A robot's welding torch is live while it welds, and its metal clamp is bolted to the robot. This part keeps the two apart. Datum: the middle of the clamp, z toward the torch tip.

- Torch: 40 mm clamping diameter; a 52 mm shoulder faces the clamp at z = 23.
- Clamp: 44 mm bore from z = -20 to 20, in two halves that start 1 mm apart and are drawn together by four screws.
- A 5 mm ceramic pin passes radially from the clamp into a close-fitting 5 mm hole in the torch at z = 0.
- The grip must last for months without retightening.
- Voltage below 120 V; heat from a 350 A air-cooled torch; spatter.
- It is replaced with simple tools when damaged.
- 300 a year, plus spares.

Gripping force has to pass through the insulator, and for a long time. A soft thermoplastic would creep under the screws and loosen as the torch warms. Cotton-phenolic laminate stays stiff, bears the heat and insulates far beyond 120 V in a 2 mm wall.

A closed ring would resist the clamp. A slit 6 mm wide along the whole length lets the sleeve close on the torch. The slit also passes the 5 mm ceramic pin with 0.5 mm on each side, so no separate hole is needed and the sleeve can't go in with the pin in the wrong place.

At the front a 52 mm flange, 3 mm thick, fills the space between the torch's shoulder and the clamp. It stops the two from touching. The pin, in its close hole, sets how far the torch goes in; so the flange must be turned no thicker than 3 mm, or the pin won't meet its hole.

The sleeve is turned from laminate tube and slit on the mill. Neither step needs a mould, which 300 a year wouldn't repay.

The part in FreeCAD (millimetres):

```python
"""Insulating sleeve. Keeps the welding current off the arm; slit, so that the clamp closes it on the torch."""

import math
import FreeCAD as App
import Part
from FreeCAD import Vector

LEAD_IN = 0.5
CLAMP_L = 40
CLAMP_BORE = 44
TORCH_KEY = 5
TORCH_SEAT_D = 40


def chamfered(points):
    """An outline of (r, z) corners; a third number breaks that corner."""
    out = []
    for before, here, after in zip(points[-1:] + points[:-1], points, points[1:] + points[:1]):
        if len(here) == 2:
            out.append(here)
            continue
        for other in (before, after):
            share = here[2] / math.dist(here[:2], other[:2])
            out.append((here[0] + (other[0] - here[0]) * share, here[1] + (other[1] - here[1]) * share))
    return out


def half_section(points):
    # drawn on the -x side, so that the seam of the revolution falls in the slit
    corners = [Vector(-r, 0, z) for r, z in chamfered(points)]
    return Part.Face(Part.makePolygon(corners + corners[:1]))


SLEEVE_FLANGE, SLEEVE_SLIT = 3, TORCH_KEY + 1
SLEEVE_OUTLINE = [(TORCH_SEAT_D / 2, -CLAMP_L / 2, LEAD_IN), (CLAMP_BORE / 2, -CLAMP_L / 2, LEAD_IN), (CLAMP_BORE / 2, CLAMP_L / 2), (CLAMP_BORE / 2 + 4, CLAMP_L / 2),
                  (CLAMP_BORE / 2 + 4, CLAMP_L / 2 + SLEEVE_FLANGE), (TORCH_SEAT_D / 2, CLAMP_L / 2 + SLEEVE_FLANGE, LEAD_IN)]

sleeve = half_section(SLEEVE_OUTLINE).revolve(Vector(0, 0, 0), Vector(0, 0, 1), 360)
slit = Part.makeBox(CLAMP_BORE / 2, SLEEVE_SLIT, 2 * CLAMP_L,
                    Vector(-CLAMP_BORE * 3 / 4, -SLEEVE_SLIT / 2, -CLAMP_L))

result = sleeve.cut(slit)
Part.show(result)
```
